The motor's encoder cover needs a small identification plate, so that a fitter orders the right spare. It goes on the cover's flat end, centred on the axis. Four screw scallops cut into that end to 35.5 mm from the centre, so stay inside a 70 mm circle.

It must hold three lines of text, each about 26 mm long and 3 mm high. The cover is sealed to IP54, so nothing may pierce it. It will be wiped often with a damp cloth. 600 a year.

Three lines of text with a margin fit on 32 × 16 mm. The plate's corners then lie within 18 mm of the centre, well clear of the scallops.

It is cut by laser from 0.5 mm 5052 sheet, which doesn't rust under a damp cloth and needs no tool for 600 a year. It has no holes, because screws would pierce the sealed cover; it is glued on over its whole back. The corners have a 2 mm radius, so a cloth doesn't catch and lift them.

A blank plate would tell the fitter nothing, so it names what a spare encoder must match: ENCODER 5V, MULTI-TURN and 23 BIT 9 MM, where 9 mm is the encoder's bore. The three lines are 3 mm high and 24 to 28 mm long, which leaves a margin of about 2 mm. The laser engraves them 0.1 mm deep on the front, before the plate is glued on, because printed ink could wear off under the cloth.

The model, in CadQuery:

```python
"""Encoder plate."""

import cadquery as cq

ENCODER_PLATE = (32, 16, 0.5)
PLATE_TEXT = ("ENCODER 5V", "MULTI-TURN", "23 BIT 9 MM")  # supply, type, resolution and bore of the encoder
TEXT_SIZE, TEXT_PITCH, TEXT_DEPTH = 4.3, 4.5, 0.1  # TEXT_SIZE: of the font; its capitals are 3 mm high

plate = (
    cq.Workplane("XY")
    .rect(*ENCODER_PLATE[:2])
    .extrude(ENCODER_PLATE[2])
    .edges("|Z")
    .fillet(2)
)

# engraved by the laser on the front
for k, line in enumerate(PLATE_TEXT):
    text = cq.Compound.makeText(line, TEXT_SIZE, TEXT_DEPTH)
    middle = text.BoundingBox().center  # each line is centred on its own outline
    plate = plate.cut(
        text.translate(
            cq.Vector(-middle.x, (1 - k) * TEXT_PITCH - middle.y, ENCODER_PLATE[2] - TEXT_DEPTH)
        )
    )

result = plate
```
